We need the lower bearing support for a vertical ball screw, 40 a year. It holds the screw endways, with up to 4,200 N either way.

Datum: the column's face, directly behind the screw's axis, level with the support's lower face.

- The axis stands 31 mm in front of the column.
- A bearing pair, 28 mm outside and 16 mm wide, goes in from below. A cap 52 mm across holds it with eight M3 screws on a 40 mm circle; its spigot enters 1 mm.
- The 16 mm screw passes on upward.
- A rubber stop ring, 18 × 28 × 6 mm, sits on the upper face and ends at height 36.
- The column has holes for M6 screws from behind at heights 8 and 22, 25 mm either side, and for 6 mm pins at height 15, 12 mm either side.

A slide passes 63 mm in front of the column. Oil mist is present.

The thrust acts 31 mm off the column, so it both shears and tips the support. Two 6 mm pins take the shear at 4,200 / (2 × 28.3) = 74 MPa. The tipping moment is 130 N m. Over the support's far edge it pulls about 2.6 kN on each of the two farther M6 screws, which they can bear.

A plain aluminium block, 66 × 61 × 30 mm, milled from below and from the column's side and anodised, does the job. The stop ring fixes the 30 mm length. The 61 mm depth puts 30 mm of metal beyond the axis, enough for the cap's 26 mm radius, and leaves 2 mm to the slide.

The bearing seat is 17 mm deep: 16 for the pair and 1 for the spigot. Behind it a 22 mm bore leaves a shoulder for the outer ring and lets the screw through. The M6 threads are 14 mm deep, and the pin holes are reamed 10 mm deep with the column in place.

The part in build123d (millimetres):

```python
"""Z end support. The origin is the brief's datum; x runs up along the screw, and z out from the column."""

import math
from build123d import *

RIGHT, BACK, UP = Vector(1, 0, 0), Vector(0, 1, 0), Vector(0, 0, 1)
DOWN = -UP


def both(size):
    return (-size, size)


def grid(xs, ys, zs):
    """Every point of the given coordinates; each is one number or several."""
    many = lambda v: v if isinstance(v, (tuple, list, range)) else (v,)
    return [Vector(x, y, z) for x in many(xs) for y in many(ys) for z in many(zs)]


def facing(at, way, across=None):
    """The plane at a point whose normal is way."""
    return Plane(at, x_dir=across or (BACK if abs(way.X) > 0.99 else (RIGHT - way * way.X).normalized()), z_dir=way)


def polar(radius, degrees):
    return radius * math.cos(math.radians(degrees)), radius * math.sin(math.radians(degrees))


def bolt_circle(count, d, at, way, start=0):
    return [facing(at, way).from_local_coords(polar(d / 2, start + 360 * k / count)) for k in range(count)]


PITCH = {3: 0.5, 4: 0.7, 5: 0.8, 6: 1, 8: 1.25, 10: 1.5, 12: 1.75, 16: 2}
TAP_DRILL = {3: 2.5, 4: 3.3, 5: 4.2, 6: 5, 8: 6.8, 16: 14}
CLEARANCE = {3: 3.4, 4: 4.5, 5: 5.5, 6: 6.6, 8: 9}
COUNTERBORE = {3: 6.5, 4: 8, 5: 10, 6: 11, 8: 15}
SINK = {3: 3, 4: 4.5, 5: 5.5, 6: 6.5, 8: 9}  # depth of a counterbore that hides the head
BEARINGS = {"6001": (12, 28, 8), "7001 pair": (12, 28, 16), "6004": (20, 42, 12), "7005": (25, 47, 12), "6805": (25, 37, 7), "688": (8, 16, 5), "708": (8, 22, 7)}
DOWEL_IN = 9
LEAD_IN = 0.5
REAMER_RUN_OUT = 1
PLATE = 15  # a plate's thickness, which counts only in TALL
BLOCK_HIGH = 24
NUT_FLATS = 40
SUPPORT_WIDE = 66
SUPPORT_LONG = 30
OVER_SCREW = 30
TALL, LOW = BLOCK_HIGH + PLATE + NUT_FLATS / 2, 31  # height of the screw over its mounting face
SOLE_LONG, SOLE_HIGH, Z_SUPPORT_PINS = 122, 18, grid(15, both(12), 0)
SUPPORT_FEET, SOLE_FEET, Z_SUPPORT_FEET = grid(18, both(25), 0), grid(112, both(25), 0), grid((8, 22), both(25), 0)
FOOT_GRIP = 30
SUPPORT_FACE_HOLES = grid(0, 0, (8, 19))
SUPPORT_COVER_SCREWS = grid(21, both(10), 0)
PAIR_SEAT, BEARING_SHOULDER = 17, 22
STANDING = (Align.CENTER, Align.CENTER, Align.MIN)


def block(x, y, z, mode=Mode.ADD):
    """A pad or pocket between the given limits."""
    with Locations((sum(x) / 2, sum(y) / 2, sum(z) / 2)):
        Box(abs(x[1] - x[0]), abs(y[1] - y[0]), abs(z[1] - z[0]), mode=mode)


def boss(points, way, d, length, mode=Mode.ADD):
    with Locations(*(facing(p, way) for p in points)):
        Cylinder(d / 2, length, align=STANDING, mode=mode)


def recess(points, way, d, depth):
    """A round pocket or window that is milled, turned or laser-cut."""
    boss(points, way, d, depth, Mode.SUBTRACT)


def drilled(points, way, d, depth):
    recess(points, way, d, depth)


def reamed(points, way, d, depth, through=True):
    """An H7 hole; a blind one is drilled a little deeper."""
    recess(points, way, d, depth)
    if not through:
        recess(points, way, d - 0.2, depth + REAMER_RUN_OUT)


def tapped(points, way, size, depth, through=False, pitch=None):
    """A thread at its major diameter; a blind one is drilled 2.5 pitches deeper."""
    recess(points, way, size, depth)
    if not through:
        recess(points, way, TAP_DRILL[size], depth + 2.5 * PITCH[size])


def screw_holes(points, way, size, through, sink=None, wide=None):
    """Clearance holes, counterbored for the head unless sink is 0."""
    sink = SINK[size] if sink is None else sink
    if sink:
        drilled(points, way, wide or COUNTERBORE[size], sink)
    drilled(points, way, CLEARANCE[size], through)


def seat(points, way, d, depth):
    """A bored H7 seat with a lead-in chamfer."""
    recess(points, way, d, depth)
    with Locations(*(facing(p, way) for p in points)):
        Cone(d / 2 + LEAD_IN, d / 2, LEAD_IN, align=STANDING, mode=Mode.SUBTRACT)


def outline(points, radii=None):
    """A closed sketch through the points; radii rounds the corners that it names by their index."""
    with BuildSketch() as sketch:
        with BuildLine():
            Polyline(*points, close=True)
        make_face()
        for index, radius in (radii or {}).items():
            fillet(sketch.vertices().sort_by_distance((*points[index], 0))[0], radius)
    return sketch.sketch


def pad(plane, points, thickness, radii=None, mode=Mode.ADD):
    extrude(plane * outline(points, radii), amount=thickness, dir=plane.z_dir, mode=mode)


def support_feet(feet, cover_screws, height):
    """The tall kind, not built here, is screwed down from above and carries a cover; this one takes its screws from behind, through the column."""
    top = UP * (height + OVER_SCREW)
    if height == TALL:
        screw_holes([p + top for p in feet], DOWN, 6, top.Z, top.Z - FOOT_GRIP)
        tapped([p + top for p in cover_screws], DOWN, 4, 8)
    else:
        tapped(feet, UP, 6, 14)


height = LOW

centre, top = Vector(0, 0, height), height + OVER_SCREW
with BuildPart() as part:
    if height == TALL:
        pad(Plane.XZ.offset(-SUPPORT_WIDE / 2), [(0, 0), (SOLE_LONG, 0), (SOLE_LONG, SOLE_HIGH), (SUPPORT_LONG, SOLE_HIGH), (SUPPORT_LONG, top), (0, top)], SUPPORT_WIDE, {3: 9})
        screw_holes([p + UP * SOLE_HIGH for p in SOLE_FEET], DOWN, 6, SOLE_HIGH)
        tapped(SUPPORT_FACE_HOLES, RIGHT, 5, 8)
    else:
        block((0, SUPPORT_LONG), both(SUPPORT_WIDE / 2), (0, top))
        reamed(Z_SUPPORT_PINS, UP, 6, DOWEL_IN + 1, through=False)
    seat([centre], RIGHT, BEARINGS["7001 pair"][1], PAIR_SEAT)
    recess([centre], RIGHT, BEARING_SHOULDER, SUPPORT_LONG)
    tapped(bolt_circle(8, 40, centre, RIGHT), RIGHT, 3, 8.5)
    support_feet(SUPPORT_FEET if height == TALL else Z_SUPPORT_FEET, SUPPORT_COVER_SCREWS, height)

result = part.part
```
